A fall on a prosthetic finger must not strip its worm wheel, so the wheel drives the axle through a toothed ring that lets it slip. Please design that ring.

With z along the axle and zero at the wheel's middle: the wheel is bronze, its face at z = 2.4. It has 24 radial teeth with 45° flanks that aim at the axle's centre, mid-plane at z = 2.3, out to 10 mm diameter. The axle has a hexagon 6.45 across flats and a shoulder at z = 4.0 behind the ring. Springs push the wheel against the ring with 315 N at rest and 490 N after 0.2 mm of lift.

The wheel should start to lift at about 1.8 N m, click over at 3 N m, and hold again on the next tooth. The housing's bore is 14 mm. Greased; 300 a year.

The teeth slide under load at every click, so the ring is 420 stainless, hardened to 50 HRC and tumbled smooth. It is turned from bar, its 24 teeth are milled before parting, and the hexagon is broached.

Flanks of 45° suit the springs. The teeth work at a mean radius of about 4.1 mm, so without friction the wheel lifts at 315 N × 4.1 mm = 1.3 N m and clears at 490 N × 4.1 mm = 2.0 N m. Friction on the flanks raises both toward the 1.8 and 3 N m asked for, and the spring load is set to suit. With 24 teeth the next seat is 15° on.

The ring is 10 mm across and 1.8 mm thick, from z = 2.2 to the shoulder. The 6.5 mm hexagon leaves about 1.2 mm of wall at its corners.

The model, in CadQuery:

```python
"""Clutch ring. The wheel starts to ride up its teeth at 1.8 N m, and at 3 N m clicks on to the next ones, where it holds as before."""

import math
import cadquery as cq

WHEEL_W = 4.8
CLUTCH_D, CLUTCH_TEETH, CLUTCH_LIFT, CLUTCH_BACK, CLUTCH_HEX = 10, 24, 0.2, 4, 6.5  # face teeth with 45 degree flanks
CLUTCH_Z = (WHEEL_W - CLUTCH_LIFT) / 2  # their middle plane


def clutch_grooves():
    """Grooves between the ring's face teeth, whose root lines aim at the middle of the axle."""
    reach, step, high = CLUTCH_D / 2 + 0.1, 360 / CLUTCH_TEETH, 0.6
    sink = reach * math.tan(math.radians(step / 4))
    root = cq.Plane(origin=(reach, 0, CLUTCH_Z + sink), xDir=(0, 1, 0), normal=(reach, 0, sink))
    groove = (
        cq.Workplane(root)
        .polyline([(0, 0), (high, -high), (-high, -high)])
        .close()
        .extrude(-(1 - 0.45) * math.hypot(reach, sink))
    )
    return [groove.rotate((0, 0, 0), (0, 0, 1), step * (k - 1 / 4)) for k in range(CLUTCH_TEETH)]


RING_FACE = CLUTCH_Z - CLUTCH_LIFT / 2

piece = (
    cq.Workplane("XY", origin=(0, 0, RING_FACE))
    .circle(CLUTCH_D / 2)
    .polygon(6, CLUTCH_HEX / math.cos(math.radians(30)))
    .extrude(CLUTCH_BACK - RING_FACE)
)
for groove in clutch_grooves():
    piece = piece.cut(groove)

result = piece
```
